- Closes the back of a stepper motor; holds the rotor's rear bearing and the cable's exit.
- Datum: the stator's rear face.
- Stator: honed bore 35 mm, 0.07 mm air gap, 60 mm square with notched corners. The rotor's core stops 2.25 mm short of the datum. Four M3 tie screws on a 60 mm circle, 30° either side of vertical, reach 5.2 mm past the datum.
- Bearing: 22 mm outside, 2 to 9 mm, with a spring washer and shim, 1.7 mm together, behind it. An 8 mm shaft passes out.
- Inside, all outside a 38 mm circle: coil ends to 5 mm, a circuit board from 10 to 11.6 mm with flat sides 26.5 mm from the axis, pins to 12.5 mm.
- Cable at the top, 5.7 mm back: a rubber outlet 3 mm thick and 9.5 mm long, tapering from 8.8 to 8.2 mm, with a 1 mm square ridge on each side. An 11 mm anchor flange pulls against the wall from inside.
- No opening may pass a 2.5 mm probe. 4,000 yearly.

The casting, in A380, parts at the stator face, and everything inside draws toward it. That suits the cable too: its slot is open to that face, so the outlet slides in with the stator. The slot's sides lean 3.2° for the die to shut on. The rubber has 0.1 mm of play a side at the mouth and is squeezed as much at the end.

The bearing must run true to the stator, so a 34.98 mm spigot and the 22 mm seat are turned in one chucking. The seat ends 10.7 mm from the stator face: 2 mm down to the bearing, its 7 mm width, and the spring and shim.

Board and pins need room to 12.5 mm. The well goes to 14 mm and leaves a 2.5 mm end wall, 16.5 mm from the stator face to the outside. With the 1.5 mm spigot the bracket is 18 mm overall. Side walls are 2.7 mm, enough for the anchor to pull on.

Tie threads are 8.5 mm deep, so the screws never bottom. The 12 mm shaft hole leaves a 2 mm gap, which stops the probe.

The part in FreeCAD (millimetres):

```python
"""Rear bracket."""

import math
import FreeCAD as App
import Part
from FreeCAD import Vector

FRAME = 60
NOTCH_MOUTH = 18.7  # the motor's corner notches, from the middle
NOTCH_ROOT = 20.7
NOTCH_R = 3
REAR_L = 16.5
LEAD_IN = 0.3  # chamfer of seats, spigots and shaft ends
SLIP = 0.02  # play of a spigot, taken off the shaft
STOCK = 0.4  # on machined faces
OUTER_DRAFT = 1.2  # of the bracket's sides
CORE_DRAFT = 2
PIN_DRAFT = 4
CAST_R = 0.5
TAP_DRILL = {2.5: 2.05, 3: 2.5, 4: 3.3, 5: 4.2}
POINT = 0.5 / math.tan(math.radians(59))  # a drill's point, in diameters
ROTOR_BEARING = (8, 22, 7, 12.5)  # 608
ROTOR_SHIM = (15, 21, 0.5)
WAVE_HIGH = 1.2  # 2.06 when free
BORE_D = 35
TIE_CIRCLE, TIES = 60, (60, 120, 240, 300)  # beside the notches, above and below
TIE_M = 3
TIE_TAP = 8.5
TIE_DRILL = 10.5
BRACKET_WALL, TIE_BOSS_R = 2.7, 3
BEARING_HUB_D, HUB_GROOVE_DEEP = 26, 5.5
SPIGOT_H = 1.5  # enters the stator's bore
SPIGOT_BORE = 31.6
REAR_FLOOR, REAR_BEARING_IN, REAR_HOLE = 14, 2, 12
REAR_RECESS_D, REAR_RECESS_DEEP = 31, 3.6
REAR_SEAT_DEEP = REAR_BEARING_IN + ROTOR_BEARING[2] + WAVE_HIGH + ROTOR_SHIM[2]
OUTLET_W, OUTLET_L, OUTLET_T = 8.5, 9.5, 3
OUTLET_TAPER = 2  # of its sides, to suit a slot that the die can shut in
OUTLET_PLAY = 0.1  # a side, at the slot's mouth; it is squeezed as much at the slot's end
OUTLET_RIDGE = 1


def polar(radius, angle):
    return radius * math.cos(math.radians(angle)), radius * math.sin(math.radians(angle))


def spun(point, angle):
    c, s = polar(1, angle)
    return point[0] * c - point[1] * s, point[0] * s + point[1] * c


def slope(angle):
    return math.tan(math.radians(angle))


def circle_of(diameter, angles):
    """Places on a bolt circle."""
    return [Vector(*polar(diameter / 2, a), 0) for a in angles]


def revolved(points):
    """A solid of revolution about z, from (diameter, z) corners."""
    corners = [Vector(d / 2, 0, z) for d, z in points]
    section = Part.Face(Part.makePolygon(corners + corners[:1]))
    return section.revolve(Vector(0, 0, 0), Vector(0, 0, 1), 360)


def rounded(corners, radius):
    """The arcs that round a polygon, as (centre, radius); the radius is negative at inward corners."""
    arcs = []
    for before, corner, after in zip(corners[-1:] + corners[:-1], corners, corners[1:] + corners[:1]):
        a, b = (before - corner).normalize(), (after - corner).normalize()
        centre = corner + (a + b).normalize() * (2 * radius / (a - b).Length)
        arcs.append((centre, math.copysign(radius, b.cross(a).z)))
    return arcs


def level(arcs, z, inset=0):
    """The wire at height z that runs round the arcs and the lines tangent to them, moved in by the inset."""
    normals = []  # outward, where each arc ends
    for (centre, radius), (next_centre, next_radius) in zip(arcs, arcs[1:] + arcs[:1]):
        way = next_centre - centre
        angle = math.atan2(way.y, way.x) - math.acos(round((radius - next_radius) / way.Length, 12))
        normals.append(Vector(math.cos(angle), math.sin(angle), 0))
    bends = []
    for (centre, radius), first, last in zip(arcs, normals[-1:] + normals[:-1], normals):
        middle = (first + last).normalize()
        bends.append([centre + Vector(0, 0, z) + n * (radius - inset) for n in (first, middle, last)])
    edges = []
    for bend, following in zip(bends, bends[1:] + bends[:1]):
        edges.append(Part.Arc(*bend).toShape())
        if (following[0] - bend[2]).Length > 1e-5:
            edges.append(Part.LineSegment(bend[2], following[0]).toShape())
    return Part.Wire(edges)


def drafted(arcs, z_from, z_to, angle):
    """The outline drawn from one height to another, its sides leaning in by that angle."""
    inset = abs(z_to - z_from) * slope(angle)
    return Part.makeLoft([level(arcs, z_from), level(arcs, z_to, inset)], True, True)


def edges_at(part, *heights):
    """The edges that lie level at those heights, the longest last."""
    edges = [e for e in part.Edges
             if any(abs(e.BoundBox.ZMin - z) < 0.01 and abs(e.BoundBox.ZMax - z) < 0.01 for z in heights)]
    return sorted(edges, key=lambda e: e.Length)


def widened(diameter, depth, angle):
    return diameter + 2 * depth * slope(angle)


def tapped_hole(size, thread, drilled):
    """A blind tapped hole with its countersink; the mouth is on z = 0 and it runs up."""
    drill, mouth = TAP_DRILL[size], size + 2 * LEAD_IN
    return revolved([(0, 0), (mouth, 0), (size, (mouth - size) / 2), (size, thread), (drill, thread),
                     (drill, drilled), (0, drilled + POINT * drill)])


def notched_corners(inset=0):
    side, mouth, root = FRAME / 2 - inset, NOTCH_MOUTH - 0.8 * inset, NOTCH_ROOT - 0.8 * inset
    return [Vector(*spun(p, 90 * k), 0) for k in range(4) for p in ((side, mouth), (root, root), (mouth, side))]


def motor_outline():
    """The square with notched corners that stator and bracket share."""
    return rounded(notched_corners(), NOTCH_R)


def well_outline():
    """The room for the coil ends, the board and its pins."""
    radius = 1.2
    corners = notched_corners(BRACKET_WALL)
    outline = []
    for i, (centre, bend) in enumerate(rounded(corners, radius)):
        corner = corners[i]
        bosses = [p for p in circle_of(TIE_CIRCLE, TIES) if (p - corner).Length < TIE_BOSS_R]
        if not bosses:
            outline.append((centre, bend))
            continue
        # the boss takes the corner's place, with a rounding on each side of it
        boss = bosses[0]
        offset = centre - boss
        beside = []
        for neighbour in (corners[i - 1], corners[(i + 1) % len(corners)]):
            way = (neighbour - corner).normalize()
            along = offset.dot(way)
            travel = -along + math.sqrt(along ** 2 - offset.dot(offset) + (TIE_BOSS_R + radius) ** 2)
            beside.append((centre + way * travel, radius))
        outline += [beside[0], (boss, -TIE_BOSS_R), beside[1]]
    return outline


def hub_coring(top, mouth):
    """(diameter, z) corners from the spigot's end, round the groove that parts it from the bearing's hub, to the mouth of the seat."""
    floor = mouth + HUB_GROOVE_DEEP
    return [(SPIGOT_BORE, top), (widened(SPIGOT_BORE, -abs(floor - top), 3.5), floor), (widened(BEARING_HUB_D, HUB_GROOVE_DEEP, PIN_DRAFT), floor),
            (BEARING_HUB_D, mouth), (ROTOR_BEARING[1] - 2 * STOCK, mouth)]


OUTLET_Y = (FRAME - OUTLET_T) / 2


def outlet_outline(z):
    """The section of the outlet's slot at height z; it runs on past both faces of the wall."""
    lean = z * slope(OUTER_DRAFT + OUTLET_TAPER)
    wide = widened(OUTLET_W, OUTLET_L / 2, OUTLET_TAPER) / 2 + OUTLET_PLAY - lean
    end = OUTLET_T / 2 + 1.5 - lean
    ridge = wide + OUTLET_RIDGE
    flank = OUTLET_RIDGE / 2 + OUTLET_PLAY - z * slope(OUTER_DRAFT)  # flanks of the grooves
    half = [(ridge, flank), (wide, flank), (wide, end), (-wide, end), (-wide, flank), (-ridge, flank)]
    points = [Vector(x, OUTLET_Y + y, z) for x, y in half + [(-x, -y) for x, y in half]]
    return Part.makePolygon(points + points[:1])


def outlet_slot():
    """The outlet's slot, run on past the wall. Its sides and ends lean enough for the die to shut on them."""
    return Part.makeLoft([outlet_outline(-STOCK), outlet_outline(OUTLET_L)], True, True)


def rear_bracket_body():
    return drafted(motor_outline(), -STOCK, REAR_L, OUTER_DRAFT)


def cast_rear_bracket():
    """The rear bracket as it leaves the die; it parts at the stator face."""
    nose, spigot, seat = -SPIGOT_H - STOCK, BORE_D + 2 * STOCK, ROTOR_BEARING[1] - 2 * STOCK
    floor, recess = REAR_SEAT_DEEP - STOCK, REAR_L - REAR_RECESS_DEEP
    casting = rear_bracket_body()
    casting = casting.makeFillet(CAST_R, edges_at(casting, REAR_L))
    casting = casting.cut(drafted(well_outline(), -STOCK, REAR_FLOOR, CORE_DRAFT))
    casting = casting.cut(outlet_slot())
    casting = casting.fuse(revolved([
        (0, nose), (spigot, nose), (widened(spigot, REAR_FLOOR - nose, CORE_DRAFT), REAR_FLOOR), (0, REAR_FLOOR)])).removeSplitter()
    casting = casting.cut(revolved([
        (0, nose), *hub_coring(nose, REAR_BEARING_IN), (widened(seat, REAR_BEARING_IN - floor, PIN_DRAFT), floor),
        (REAR_HOLE - STOCK, floor), (widened(REAR_HOLE, -5, 6), recess),
        (widened(REAR_RECESS_D, -REAR_RECESS_DEEP, 7), recess), (REAR_RECESS_D, REAR_L), (0, REAR_L)])).removeSplitter()
    return casting.makeFillet(CAST_R, edges_at(casting, REAR_FLOOR, REAR_BEARING_IN + HUB_GROOVE_DEEP) + edges_at(casting, recess)[-1:])


spigot, seat, beyond = BORE_D - SLIP, ROTOR_BEARING[1], 2 * FRAME
bracket = cast_rear_bracket()
# stator face, spigot and bearing seat
bracket = bracket.cut(revolved([
    (0, REAR_L), (REAR_HOLE, REAR_L), (REAR_HOLE, REAR_SEAT_DEEP), (seat, REAR_SEAT_DEEP), (seat, REAR_BEARING_IN + LEAD_IN),
    (seat + 2 * LEAD_IN, REAR_BEARING_IN), (seat + 2 * LEAD_IN, -SPIGOT_H), (spigot - 2 * LEAD_IN, -SPIGOT_H), (spigot, LEAD_IN - SPIGOT_H),
    (spigot, 0), (beyond, 0), (beyond, -SPIGOT_H - 1), (0, -SPIGOT_H - 1)]))
for place in circle_of(TIE_CIRCLE, TIES):
    bracket = bracket.cut(tapped_hole(TIE_M, TIE_TAP, TIE_DRILL).translated(place))

result = bracket.removeSplitter()
Part.show(result)
```
